- Connects a breaker's phase terminal to the farthest of three busbars; up to 100 A.
- Datum: the terminal's M8 hole; y up along the panel, height measured off the panel.
- The terminal's face is at height 24 mm, in a pocket 28 mm square, open on the side toward the busbars.
- The target busbar, 25 mm wide, has its bolt at y = 137 and its back face at height 46. Bolts come from the front only.
- Two busbars of other phases, also 25 mm wide, cross at y = 57 and 97, backs at height 46. Keep 8 mm from them.
- Neighbouring phase terminals are 35 mm apart.
- Inside a cabinet, −45 to +40 °C; 900 a year.

The bar has to run low behind two foreign busbars and then climb to the third. That makes it a joggle: 18 mm of rise at 60°, placed just past the upper edge of the second busbar, which it clears by 8 mm. Below the bars it keeps 18 mm.

After the upper bend the land is flat from about y = 124, where the target busbar begins, to the end at 149, so the whole lap carries current.

Aluminium 1350, 20 × 4 mm, works at 100 / 80 = 1.25 A/mm², and at 100 / 38 = 2.6 beside the larger hole. The 20 mm width leaves 4 mm each side in the pocket and 15 mm to the next phase.

It is laser-cut and bent with a 5 mm inside radius; its joints are brushed and greased against oxide. The lower hole is 9 mm. The upper one, 10.5 mm, takes a press-in M8 nut, because nobody can reach behind the busbar.

The part in CadQuery (millimetres):

```python
"""Tail A."""

from math import radians, tan
import cadquery as cq

CLEAR = {4: 4.5, 5: 5.5, 6: 6.6, 8: 9, 10: 11, 12: 13.5, 16: 18}
PRESS_NUT_HOLE = 10.5
BAR_T = 4
SWITCH_BASE_T = 20
BAR_H, BUS_H = SWITCH_BASE_T + BAR_T, 46  # undersides of this bar's low end and of the busbars, over the panel
BUS_Z = (2590, 2550, 2510)
JOGGLE_SLOPE, JOGGLE_LAND = 60, 17  # the land: from the upper bend to the middle of the busbar
BREAKER_Z = 2385
BREAKER_TERMINAL = 68
BEND_R = 5  # inside radius

width = 20
length = BUS_Z[0] - BREAKER_Z - BREAKER_TERMINAL

low, high = BAR_H + BAR_T / 2, BUS_H - BAR_T / 2
knee = length - JOGGLE_LAND
foot = knee - (high - low) / tan(radians(JOGGLE_SLOPE))

# corners of the section, half a thickness either side of the middle line
half = BAR_T / 2
shift = half * tan(radians(JOGGLE_SLOPE / 2))
foot_under, foot_over = (foot + shift, low - half), (foot - shift, low + half)
knee_under, knee_over = (knee + shift, high - half), (knee - shift, high + half)


def bends(*corners):
    """Selects the edges across the bar at two corners of the section."""
    first, second = (cq.selectors.NearestToPointSelector((0, y, z)) for y, z in corners)
    return first + second


# it passes 8 clear of the next busbar
part = (
    cq.Workplane("YZ")
    .polyline([
        (-10, low - half), foot_under, knee_under, (length + 12, high - half),
        (length + 12, high + half), knee_over, foot_over, (-10, low + half),
    ])
    .close()
    .extrude(width / 2, both=True)
    .edges(bends(foot_over, knee_under))
    .fillet(BEND_R)
    .edges(bends(foot_under, knee_over))
    .fillet(BEND_R + BAR_T)
)
part = part.faces("<Z").workplane(origin=(0, 0, 0)).hole(CLEAR[8])
part = part.faces(">Z").workplane(origin=(0, length, 0)).hole(PRESS_NUT_HOLE)

result = part
```
